The rear plate at one end of a printer's beam clamps two 8 mm guide rods against the plates ahead of it, and carries the NEMA 17 motor (345 g, M3 on a 31 mm square, 22 mm pilot) that pulls the head by a belt with up to 70 N. From the vertical guide rod's axis, outboard positive, at mid-height: clamped rods at ±22.5 high, ending at 16.5 mm; motor axis at 52.5 mm, to slide 2 mm along the belt, with a 16 mm pulley reaching 1 mm into the plate; M3 clamping screws at -23 (±17 high) and 18 (±22.5 high). Level 6 mm plates at ±29.5 high bring tongues of 15, 7 and 15 mm at -15.5, 15.5 and 59. A cable arm needs an M4 hole at 26, 16 high, with 9 x 6 slots 12.5 above and below. The head comes to -28. Make 100 yearly.

One plate does both jobs, so the belt's pull reaches the guide rods without another joint. It is 6 mm MDF, 103 x 76 mm, routed in one set-up.

The part that reaches out to the motor would bend if it stood alone. Its slots for the level plates therefore continue past the motor's axis, and those plates stiffen it above and below.

The motor is held by four slots, 3.4 mm wide and drawn out 2 mm along the belt, and they also set its height. The round opening is 33 mm across. It clears the pilot at both ends of the slide, and the pulley's flange too, and leaves 3 mm of board to the screw slots.

The cable arm's hole and slots stand between the clamped part and the motor, clear of both. Slot corners are relieved so that square tongues seat.

The part in build123d (millimetres):

```python
"""Motor end back. x runs from the printer's middle: the vertical guide rod's axis is at x = -185, and outboard is -x.
y = 0 is mid-height, and the motor sits on the face z = 0."""

from build123d import *

SIDES = (-1, 1)
CUT = Mode.SUBTRACT
T = 6
PLAY = 0.15
RELIEF_R, RELIEF_IN = 1.1, 0.7  # corner reliefs for the 2 mm router bit
TENON = 9
TENON_AT = 12.5
M3_HOLE = 3.4
M4_HOLE = 4.5
ROD_D = 8
BEARINGS = {"608": (8, 12.5, 22, 7), "624": (4, 6.9, 13, 5), "623": (3, 5.2, 10, 4)}  # bore, inner ring, outside, width
MOTOR_HOLES = 31
MOTOR_PILOT = 22
PILOT_SEAT, MOTOR_SLIDE = MOTOR_PILOT + 0.4, 2  # a belt is tightened by sliding its motor, by up to two teeth
PULLEY_R = 6.1
BEAM_Z = 110
X_ROD_AT = 22.5
END_H, END_OUT, END_IN = 76, 208, {-1: 158, 1: 150}
END_DECK_AT = X_ROD_AT + ROD_D / 2 + T / 2
END_TENONS, END_ARM_TENON = ((169.5, 15), (200.5, 7)), (244, 15)  # centre, length
END_SCREWS = ((162, 17), (203, X_ROD_AT))
ARM_X = 261
X_MOTOR_X = -237.5
X_MOTOR_OPENING = 33
X_IDLER_X = 155.5
LOOM_ARM_X = -211
LOOM_ARM_SCREW_Z = 126
X_IDLER_AT = BEARINGS["624"][2] / 2 - PULLEY_R


def at(x, y, angle=0):
    return Location((x, y, 0), angle)


def holes(d, *places):
    with Locations(*places):
        Circle(d / 2, mode=CUT)


def mortise(length, *places, width=T):
    """A slot that takes a tenon, with relieved corners."""
    with Locations(*places):
        Rectangle(length + PLAY, width + PLAY, mode=CUT)
        with GridLocations(length + PLAY - 2 * RELIEF_IN, width + PLAY - 2 * RELIEF_IN, 2, 2):
            Circle(RELIEF_R, mode=CUT)


def face_joint(*places):
    """The usual joint on the plate that is butted: a screw hole between two mortises."""
    with Locations(*places):
        mortise(TENON, (-TENON_AT, 0), (TENON_AT, 0))
    holes(M4_HOLE, *places)


def motor_slots(place):
    """The NEMA 17 face of a belt's motor, drawn out along the belt."""
    with Locations(place):
        SlotCenterToCenter(MOTOR_SLIDE, PILOT_SEAT, mode=CUT)
        with GridLocations(MOTOR_HOLES, MOTOR_HOLES, 2, 2):
            SlotCenterToCenter(MOTOR_SLIDE, M3_HOLE, mode=CUT)


def end_plate(side, height, outer=END_OUT):
    """An upright plate of an X end, with the holes of the screws that clamp it."""
    with Locations((side * (END_IN[side] + outer) / 2, 0)):
        Rectangle(outer - END_IN[side], height)
    holes(M3_HOLE, *[(side * x, s * z) for x, z in END_SCREWS for s in SIDES])
    if side > 0:
        holes(M4_HOLE - 0.4, (X_IDLER_X, X_IDLER_AT))


def deck_mortises(side, tenons):
    for x, length in tenons:
        mortise(length, *[(side * x, s * END_DECK_AT) for s in SIDES])


side = -1

with BuildPart() as plate:
    with BuildSketch():
        end_plate(side, END_H, ARM_X if side < 0 else END_OUT)
        deck_mortises(side, END_TENONS)
        if side < 0:
            deck_mortises(side, [END_ARM_TENON])
            holes(X_MOTOR_OPENING, (X_MOTOR_X, 0))
            motor_slots((X_MOTOR_X, 0))
            face_joint(at(LOOM_ARM_X, LOOM_ARM_SCREW_Z - BEAM_Z, 90))
    extrude(amount=T)

result = plate.part
```
